The fixed body of a motorised turntable holds its bearing and encloses its greased gear wheel. Millimetres from the table's axis: x right, z up, y back from the front face; angles clockwise from the top, seen from the front.

- Bearing 180x25 from y 26; clamp ring 212x8, twelve M5 on 196, first 15°
- Wheel 321x14, to y 34; felt 344 across on the front
- Rear cover 236x4, eight M4 on 223, first 22.5°; 40-wide tongue to radius 156, −40°
- Worm bar, z −136: M8 x ±117, y 9/61; pins x ±135, y 61
- Base, y 70: M14, x ±152.5, z 135/−117
- Right: handle M6, y 35, z ±62; connector box M3, y 44/58, lead y 51, z −105
- Left: grease pipe 8, y 39.5, z 0
- Top, z 176: pointer M3, y 9/24; sensor stem 17.5, x −87, y 45, M4 −16/+20
- Three M4 lead clips, radius 134, at 145/215/285°
- 608 N at y −168; 340 N m; 120 yearly

Plate suits 120 a year, since it needs no casting pattern, so I cut the body from 6061, 352 wide, 312 high and 70 deep. The cavity is bored to 324 mm, which leaves the wheel 1.5 mm all round, and its mouth at the foot is 186 mm wide, where the wheel reaches down to the worm.

A hub stands in the cavity and leaves 16 mm of wall round the bearing. The bearing's seat is 24.7 mm deep for a 25 mm ring, so the clamp ring presses on the bearing and not on the housing.

Behind the cavity 14 mm of plate remains to carry the hub, and 9.8 mm under the rear cover's edge. The rear cover lies 0.2 mm below the back, so the housing itself beds on the base plate. The M14 holes are counterbored 30 mm deep from the front, outside the table's edge, and the stage can be bolted down with its table in place.

The part in build123d (millimetres):

```python
"""Housing. x and z run from the table's axis; y runs from the table's face, so the housing's front face lies at y = 18 and each y here is 18 more than in the brief."""

import math
from dataclasses import dataclass
from build123d import *

X, Y, Z = Vector(1, 0, 0), Vector(0, 1, 0), Vector(0, 0, 1)
MODULE = 1.75
TEETH = 180
WORM_PITCH_D = 31
WHEEL_PITCH_D = MODULE * TEETH
CENTRES = (WHEEL_PITCH_D + WORM_PITCH_D) / 2
WORM_Z = 41
AXIS_Z = WORM_Z + CENTRES
MAIN_D = 180
MAIN_B = 25
MAIN_Y = 44
RING_Y = MAIN_Y + MAIN_B
RING_NIP = 0.3
PIPE_D = 8
PIPE_PLAY = 0.1
PIPE_Y = 57.5
OUTER_RING_D = 212
OUTER_CIRCLE = 196
COVER_D = 236
COVER_T = 4
COVER_SUNK = 0.2
COVER_CIRCLE = 223
TONGUE_ANGLE, TONGUE_R, TONGUE_W, PLUG_WAY_D = -40, 136, 40, 32  # the cover's tongue shuts the way to the sensor's plug
HALF_WIDTH, HOUSING_TOP, HOUSING_FOOT, HOUSING_CORNER, HOUSING_Y, BASE_Y, EDGE = 176, 176, 136, 30, 18, 88, 0.8
MOUNT_X, MOUNT_UPPER, MOUNT_LOWER = 152.5, 135, -117
CAVITY_D, CAVITY_Y, MOUTH_X = 324, 74, 93
HUB_D, HUB_Y, HUB_FOOT_D, HUB_FOOT_Y, SHOULDER_D = 212, 38, 234, 62, 166
COVER_Y = BASE_Y - COVER_SUNK - COVER_T
BOLT_X, BOLT_YS, BAR_DOWEL_X = 117, (27, 79), 135
HANDLE_Y = 53
HANDLE_SCREW_Z = 62
POINTER_SCREW_YS = (27, 42)
SENSOR_X = -87
SENSOR_Y = 63
HOLDER_SCREW_XS = (-16, 20)  # unequal, so that the holder can be screwed down one way round only
STEM_HOLE = 18
SENSOR_LEAD_R = 124
CLIP_ANGLES = (285, 215, 145)
CLIP_REACH = 10
BOX_Y = 50
BOX_Z = 85
BOX_LEAD_Z = 24
DSUB_Y = 19
PITCH = {3: 0.5, 4: 0.7, 5: 0.8, 6: 1, 8: 1.25}
TAP_DRILL = {3: 2.5, 4: 3.3, 5: 4.2, 6: 5, 8: 6.8}
POINT = math.tan(math.radians(31))  # a 118 degree drill point's height over its radius
MOUTH = 0.3  # lead-in of tapped and reamed holes


@dataclass
class Holes:
    """Like holes that enter a face at these points, along way. kind: drill, tap or ream."""

    at: list
    way: Vector
    d: float
    depth: float
    kind: str = "drill"
    through: bool = False
    seat: tuple = (0, 0)  # counterbore: diameter, depth
    sink: float = 0  # countersink

    @property
    def drill_d(self):
        return {"drill": self.d, "tap": TAP_DRILL.get(self.d), "ream": round(round(self.d, 1) - (0.15 if self.d < 13 else 0.25), 2)}[self.kind]

    @property
    def drill_depth(self):
        return self.depth + (0 if self.through else {"drill": 0, "tap": 2.5 * PITCH.get(self.d, 0), "ream": 1.5}[self.kind])

    @property
    def mouth_d(self):
        return self.sink or (self.d + 2 * MOUTH if self.kind != "drill" else 0)

    def places(self, down=None):
        """A place in each hole, with z pointing out of it: on the screw's seat, or so far down."""
        down = self.seat[1] if down is None else down
        return [Location(Plane(Vector(p) + self.way * down, z_dir=-self.way)) for p in self.at]


def section(rows, axis=Axis.Y):
    """Half the section of a round piece from rows of (diameter, place on the axis, chamfer)."""
    with BuildSketch() as half:
        Polygon(*[(d / 2, s) if axis == Axis.Y else (s, d / 2) for d, s in chamfered(rows)], align=None)
    return half.sketch


def chamfered(rows):
    """The rows with each chamfered corner made into two."""
    out = []
    for before, row, after in zip(rows[-1:] + rows[:-1], rows, rows[1:] + rows[:1]):
        if len(row) == 2:
            out.append(row)
            continue
        for other in (before, after):
            part = row[2] / math.hypot((other[0] - row[0]) / 2, other[1] - row[1])
            out.append((row[0] + (other[0] - row[0]) * part, row[1] + (other[1] - row[1]) * part))
    return out


def drill(*groups):
    """Takes groups of holes out of the part that is being built."""
    for h in groups:
        if h.seat[0]:
            rows = [(0, 0), (h.seat[0], 0), h.seat, (h.d, h.seat[1])]
        elif h.mouth_d:
            rows = [(0, 0), (h.mouth_d, 0), (h.d, (h.mouth_d - h.d) / 2)]
        else:
            rows = [(0, 0), (h.d, 0)]
        rows.append((h.d, h.depth))
        if h.drill_depth > h.depth:
            rows += [(h.drill_d, h.depth), (h.drill_d, h.drill_depth)]
        rows.append((0, h.drill_depth + (0 if h.through else POINT * h.drill_d / 2)))
        tool = Solid.revolve(section(rows).face(), 360, Axis.Y).rotate(Axis.X, -90)
        with Locations(*h.places(0)):
            add(tool, mode=Mode.SUBTRACT)


def about_y(d, count, y, first=0):
    """Points on a circle round the table's axis, clockwise from the top."""
    return [(d / 2 * math.sin(a), y, d / 2 * math.cos(a)) for a in (math.radians(first + 360 * k / count) for k in range(count))]


def depth_plane(y):
    """A sketch plane of x and z at that depth; its normal points to the front."""
    return Plane.XZ.offset(-y)


SLIP = 0.02
CLOCK = 0.2


def clocking_holes(points, way, depth, through=False):
    return Holes(points, way, 6 + CLOCK, depth, through=through, sink=7)


def dowel_pair(points, way, depth):
    """The first hole locates the piece, and the second clocks it."""
    return Holes(points[:1], way, 6 + SLIP, depth, "ream"), clocking_holes(points[1:], way, depth)


def tongue(y, width):
    """The rear cover's tongue, or its recess."""
    with BuildSketch(depth_plane(y)) as flat:
        with PolarLocations(TONGUE_R - TONGUE_W / 2, 1, 90 - TONGUE_ANGLE):
            SlotCenterToCenter(TONGUE_W, width)
    return flat.sketch


SEAT_END = RING_Y - RING_NIP
HOUSING_OUTLINE = [(-HALF_WIDTH, -HOUSING_FOOT), (HALF_WIDTH, -HOUSING_FOOT), (HALF_WIDTH, HOUSING_TOP - HOUSING_CORNER), (HALF_WIDTH - HOUSING_CORNER, HOUSING_TOP),
                   (HOUSING_CORNER - HALF_WIDTH, HOUSING_TOP), (-HALF_WIDTH, HOUSING_TOP - HOUSING_CORNER)]
SEAT_ROWS = [(COVER_D + 1, BASE_Y), (COVER_D + 1, COVER_Y), (OUTER_RING_D, COVER_Y, 0.5), (OUTER_RING_D, SEAT_END), (MAIN_D, SEAT_END, 1), (MAIN_D, MAIN_Y),
             (SHOULDER_D, MAIN_Y, 0.5), (SHOULDER_D, HUB_Y)]
MOUNT_HOLES = Holes([(i * MOUNT_X, HOUSING_Y, z) for i, z in ((1, MOUNT_UPPER), (-1, MOUNT_UPPER), (-1, MOUNT_LOWER), (1, MOUNT_LOWER))], Y, 15.5, BASE_Y - HOUSING_Y, through=True, seat=(22, 30))  # for M14
OUTER_THREADS = Holes(about_y(OUTER_CIRCLE, 12, SEAT_END, 15), -Y, 5, 14, "tap")
COVER_THREADS = Holes(about_y(COVER_CIRCLE, 8, COVER_Y, 22.5), -Y, 4, 8, "tap")
BAR_THREADS = Holes([(i * BOLT_X, y, -HOUSING_FOOT) for i in (-1, 1) for y in BOLT_YS], Z, 8, 14, "tap")
HOUSING_DOWEL_HOLES = dowel_pair([(i * BAR_DOWEL_X, BOLT_YS[1], -HOUSING_FOOT) for i in (1, -1)], Z, 10)
HANDLE_THREADS = Holes([(HALF_WIDTH, HANDLE_Y, k * HANDLE_SCREW_Z) for k in (-1, 1)], -X, 6, 14, "tap")
POINTER_THREADS = Holes([(0, y, HOUSING_TOP) for y in POINTER_SCREW_YS], -Z, 3, 7, "tap")
HOLDER_THREADS = Holes([(SENSOR_X + x, SENSOR_Y, HOUSING_TOP) for x in HOLDER_SCREW_XS], -Z, 4, 10, "tap")
STEM_WAY = Holes([(SENSOR_X, SENSOR_Y, HOUSING_TOP)], -Z, STEM_HOLE, 47, through=True, sink=STEM_HOLE + 1)
PLUG_WAY = Holes(about_y(2 * TONGUE_R, 1, COVER_Y, TONGUE_ANGLE), -Y, PLUG_WAY_D, COVER_Y - CAVITY_Y, through=True)
BOX_SCREW_YS = (DSUB_Y - 7, DSUB_Y + 7)
BOX_THREADS = Holes([(HALF_WIDTH, BOX_Y + y, BOX_Z + BOX_LEAD_Z - AXIS_Z) for y in BOX_SCREW_YS], -X, 3, 8, "tap")
LEAD_WAY = Holes([(HALF_WIDTH, BOX_Y + DSUB_Y, BOX_Z + BOX_LEAD_Z - AXIS_Z)], -X, 6, 55, through=True, sink=7)
PIPE_WAY = Holes([(-HALF_WIDTH, PIPE_Y, 0)], X, PIPE_D + PIPE_PLAY, HALF_WIDTH - MAIN_D / 2 + 0.5, through=True, sink=9)  # through the side wall and the hub
CLIP_THREADS = Holes([about_y(2 * (SENSOR_LEAD_R + CLIP_REACH), 1, CAVITY_Y, a)[0] for a in CLIP_ANGLES], Y, 4, 8.5, "tap")

with BuildPart() as housing:
    with BuildSketch(depth_plane(HOUSING_Y)):
        Polygon(*HOUSING_OUTLINE, align=None)
    extrude(amount=HOUSING_Y - BASE_Y)
    faces = housing.faces().sort_by(Axis.Y)
    chamfer([e for e in faces[0].edges() + faces[-1].edges() if e.center().Z > -HOUSING_FOOT + 1], EDGE)
    # the wheel's cavity, round the bearing's hub
    revolve(section([(0, HOUSING_Y), (CAVITY_D, HOUSING_Y), (CAVITY_D, CAVITY_Y), (HUB_FOOT_D, CAVITY_Y), (HUB_FOOT_D, HUB_FOOT_Y), (HUB_D, HUB_FOOT_Y), (HUB_D, HUB_Y), (0, HUB_Y)]), Axis.Y, mode=Mode.SUBTRACT)
    with BuildSketch(depth_plane(HOUSING_Y)):  # its mouth toward the worm
        with Locations((0, -HOUSING_FOOT)):
            Rectangle(2 * MOUTH_X, 16)
    extrude(amount=HOUSING_Y - CAVITY_Y, mode=Mode.SUBTRACT)
    revolve(section([(0, BASE_Y), *SEAT_ROWS, (0, HUB_Y)]), Axis.Y, mode=Mode.SUBTRACT)
    extrude(tongue(COVER_Y, TONGUE_W + 1), BASE_Y - COVER_Y, dir=Y, mode=Mode.SUBTRACT)
    drill(MOUNT_HOLES, OUTER_THREADS, COVER_THREADS, BAR_THREADS, *HOUSING_DOWEL_HOLES, HANDLE_THREADS, POINTER_THREADS, HOLDER_THREADS, STEM_WAY, PLUG_WAY, BOX_THREADS, LEAD_WAY, PIPE_WAY, CLIP_THREADS)

result = housing.part
```
